- Closes the exhaust tube of a sealed helium-neon laser tube, after pumping, a 200 °C bake and filling.
- Joins the end of that exhaust tube: borosilicate glass, 3 mm outside, 1.6 mm bore. Datum: the joint, on the tube's axis.
- The laser tube's neck, 8 mm in radius, runs parallel with its axis 12.4 mm away.
- Inside: 4 mbar of helium and neon, which must stay pure for the tube's life. Outside: air at 1 bar, so the end carries 0.1 MPa × 7.1 mm² = 0.7 N.
- Storage at -40 to 75 °C.
- 2,000 a year.

The gas must stay in for years, so the closure is glass melted to glass, with no cement or stopper that could leak or give off vapour. It is the same borosilicate as the exhaust tube, so both shrink alike on cooling. The tube's end is softened, drawn in and melted shut, then annealed.

Over 3 mm the outside narrows from 3 to 2 mm, and the end is rounded to 0.8 mm so that it has no sharp rim to chip. The bore closes to a point after 2 mm, which leaves 1 mm of solid glass at the end. The wall starts at the tube's own 0.7 mm and thickens from there, so the closure has no thin spot. At the joint, outside pressure gives only about 0.1 × 1.5 / 0.7 = 0.2 MPa of compression.

Nothing stands out beyond the 3 mm tube, so the tip stays 2.9 mm clear of the neck.

The model, in CadQuery:

```python
"""Exhaust tip."""

import cadquery as cq

EXHAUST_D = 3
EXHAUST_BORE = 1.6
EXHAUST_TIP = 3
TIP_RADIUS = 1
TIP_FILLET = 0.8

corners = [
    (EXHAUST_D / 2, 0),
    (TIP_RADIUS, EXHAUST_TIP),
    (0, EXHAUST_TIP),
    (0, EXHAUST_TIP - 1),
    (EXHAUST_BORE / 2, 0),
]

section = (
    cq.Sketch()
    .polygon(corners + corners[:1])
    .vertices(cq.selectors.NearestToPointSelector((TIP_RADIUS, EXHAUST_TIP, 0)))
    .fillet(TIP_FILLET)
    .reset()
)

result = cq.Workplane("XZ").placeSketch(section).revolve(360, (0, 0, 0), (0, 1, 0))
```
